A prosthetic hand of printed plastic is clamped on an M12 x 1.5 steel stud, between a nut inside the palm and this part on the flat wrist face. It is tightened by hand, to roughly 1.2 kN, and must not work loose in daily wear. The stud stands 21.5 mm out of the face, and the arm holder that screws on behind needs 15 mm of that. Parallel to the stud, on the palm side, runs a slide whose near face is 13.7 mm from the stud's axis. A lug on the slide rises to 10.9 mm from the axis, and this part has to catch it at the end of the stroke. We build 100 hands a year.

The slide fixes the diameter. The edge must lie between 10.9 mm, to catch the lug, and 13.7 mm, to clear the slide. A plain round collar of 26 mm overlaps the lug by 2.1 mm and passes the slide by 0.7, whichever way it is turned when it comes tight.

The holder leaves 6.5 mm of stud, so the collar is 6 mm long, which gives four turns of thread. Hand tightening alone won't stay put, so an M3 set screw enters radially at mid-length. The wall is 7 mm thick, and a 6 mm screw ends 1 mm below the surface, where it can't catch on a sleeve.

A single screw hole wouldn't lock the collar on every hand. The collar may come tight with that hole facing the slide, and no key fits into a gap of 0.7 mm. The slide is 10 mm wide and blocks about 41° of the turn, so this would happen on roughly one hand in nine. The collar therefore has two M3 holes at mid-length, opposite each other, and the one screw goes into whichever is clear. When one hole faces the slide, the other faces the back of the hand.

Aluminium 6061-T6 resists sweat and keeps the part near 6.5 g: 2,399 mm³ × 2.7 g/cm³. It is turned from bar, tapped and parted off, then cross-drilled and tapped from both sides. The outer edges have 0.3 mm chamfers, and the thread is countersunk at both ends.

CAD program (CadQuery, mm):

```python
"""Wrist collar."""

import cadquery as cq

THREAD_D = 12
COLLAR_D, COLLAR_L, COLLAR_EDGE, COLLAR_MOUTH = 26, 6, 0.3, 0.2
SET_SCREW_D = 3

collar = (
    cq.Workplane("XY")
    .circle(COLLAR_D / 2)
    .circle(THREAD_D / 2)
    .extrude(COLLAR_L)
    .edges(cq.selectors.RadiusNthSelector(-1))
    .chamfer(COLLAR_EDGE)
    .edges(cq.selectors.RadiusNthSelector(0))
    .chamfer(COLLAR_MOUTH)
)
# Right through both walls: when one hole faces the slide, the set screw goes into the other
collar = collar.cut(
    cq.Workplane("YZ", origin=(0, 0, COLLAR_L / 2))
    .circle(SET_SCREW_D / 2)
    .extrude(COLLAR_D, both=True)
)

result = collar
```
